When the lid of a vacuum robot shuts, its dust bin must be airtight under suction. Design the seal between them.

Datum: the bin's flat rim. Its opening is 195 x 100 mm with 7.5 mm corner radii, and the rim is 12 mm wide. A cover plate stands 2.5 mm above the rim outside a window of 212.4 x 117.4 mm, concentric with the opening, with 16 mm corner radii.

The lid has a rib 1.8 mm thick whose mid-line is 203 x 108 mm. Shut, its tip stops 3.8 mm above the rim. The lid's hinge lies 87 mm behind the bin's rear wall and 38.5 mm above the rim, so the rib arrives on an arc. The lid is opened at every change of dust bag and shut with one hand. Fine dust is about. One per robot, 2,000 a year.

Closing by hand calls for a soft seal, and the rib's height will vary between mouldings. Closed-cell foam 6 mm thick meets both: the rib sinks in 2.2 mm, a bit over a third, so some error either way still leaves contact. Air can't pass through closed cells.

The ring is 8 mm wide, 195.2 x 100.2 mm inside and 211.2 x 116.2 mm outside. It fits inside the cover plate's window with 0.6 mm to spare and doesn't overhang the opening. The rib lands near its middle, with about 3 mm of foam on each side. At the rear the hinge's arc drags the rib sideways by 2.2 x 35 / 86, about 0.9 mm, as it sinks in, and that margin covers it.

A steel-rule die cuts the ring from sheet in one piece, so there are no corner joints to leak. Its adhesive back holds it on the rim.

The model, in CadQuery:

```python
"""Lid seal. z = 0 is the bin's rim, and z runs up; the opening's centre lies at x = 0, y = -27.5, and the lid's hinge toward -y."""

import cadquery as cq

BIN_HALF = 100
BIN_Y = (-80, 25)
SEAL_W = 8
SEAL_T = 6


def prism(thickness, grow=0.0):
    """The bin's rounded outline, moved outward by grow and extruded up from the rim."""
    return (
        cq.Workplane("XY", origin=(0, sum(BIN_Y) / 2, 0))
        .rect(2 * (BIN_HALF + grow), BIN_Y[1] - BIN_Y[0] + 2 * grow)
        .extrude(thickness)
        .edges("|Z")
        .fillet(10 + grow)
    )


inner = -2.4
outer = SEAL_W - 2.4
thickness = SEAL_T

frame = prism(thickness, outer).cut(prism(thickness, inner))

result = frame
```
